- Safety part of an enclosed switch: while the cover is open, it must stop the switching cam from turning; the shut cover frees the cam.
- Datum: the cam's underside and axis. The cam is 2.5 mm thick with a rim of 34 mm radius; at OFF a notch, 5 mm deep and 7.5 mm wide, faces the bar; it reaches 2.5 mm to one side of the bar's mid-plane and 5 mm to the other.
- The bar slides parallel to the axis, 40 mm from it, through a slot of 10.4 x 2.9 mm in a shelf (top face 13 mm below datum) and one of 5.4 x 2.9 mm in a spring seat (top face 39 mm below). Shelf and seat are 2.5 mm thick.
- Spring on that seat: 8 mm outside, 6.6 mm inside, 16 mm long with the cover shut.
- The shut cover's underside is 21 mm above datum.
- Load: 150 N from the cam's edge.
- 1,500 a year; indoors, dry.

Everything this bar does happens in one plane, so it is a flat laser-cut profile of 2.5 mm S355, zinc plated, with no bends.

The 10 mm body reaches up to the shut cover, which holds it down; its top corners are rounded. Below, a 5 mm tongue runs through the spring and its seat, and the body's lower edge rests on the spring.

A tooth points at the cam and overlaps its rim by 4.5 mm. With the cover shut it waits 2.5 mm below the cam. Opened, the bar rises 5.5 mm, and the tooth passes right through the notch. A step beside it reaches 3 mm further in than the notch and meets solid cam, which ends the rise. Pushed sideways, the tongue bends most: 75 N at the seat x 24 mm over 5.2 mm³ is 345 MPa, barely within S355.

A heel 1 mm above the shelf limits how far the bar can be pushed down.

The model, in CadQuery:

```python
"""Lock bar. Flat, with y up from the cam's underside and x from the bar's own middle; the cam's axis is at x = -40. As the cover opens, its tooth rises into the cam's notch until the step meets the cam"""

import cadquery as cq

PLATE = 2.5
DEPTH = 141
STAND = 75
RIM = STAND + DEPTH
SHELF_Z = 182
CAM_Z = 195
LOBE_R = 34
LOCK_X, LOCK_W, LOCK_TOOTH, LOCK_RISE, LOCK_PLAY, LOCK_SEAT, LOCK_TONGUE = 40, 10, 5, 5.5, 1, 156, 5
LOCK_SPRING = {"wire": 0.7, "outer": 8, "active_coils": 7, "free_length": 29, "fitted_length": 16}


def span(x0, x1, y0, y1):
    """A rectangular plate, by its edges."""
    return (
        cq.Workplane("XY")
        .moveTo(x0, y0)
        .rect(x1 - x0, y1 - y0, centered=False)
        .extrude(PLATE / 2, both=True)
    )


half, tooth = LOCK_W / 2, LOBE_R - LOCK_TOOTH + 0.5 - LOCK_X
heel, seat = SHELF_Z + LOCK_PLAY - CAM_Z, LOCK_SEAT - CAM_Z
bar = (
    span(-half, half, seat + LOCK_SPRING["fitted_length"], RIM - CAM_Z)
    .edges("|Z and >Y")
    .fillet(3)
    .union(span(tooth, 0, heel, -PLATE))
    .union(span(tooth - 3.5, 0, heel, -LOCK_RISE))
    .union(span(-LOCK_TONGUE / 2, LOCK_TONGUE / 2, seat - PLATE - LOCK_RISE - 1, heel))
)

result = bar
```
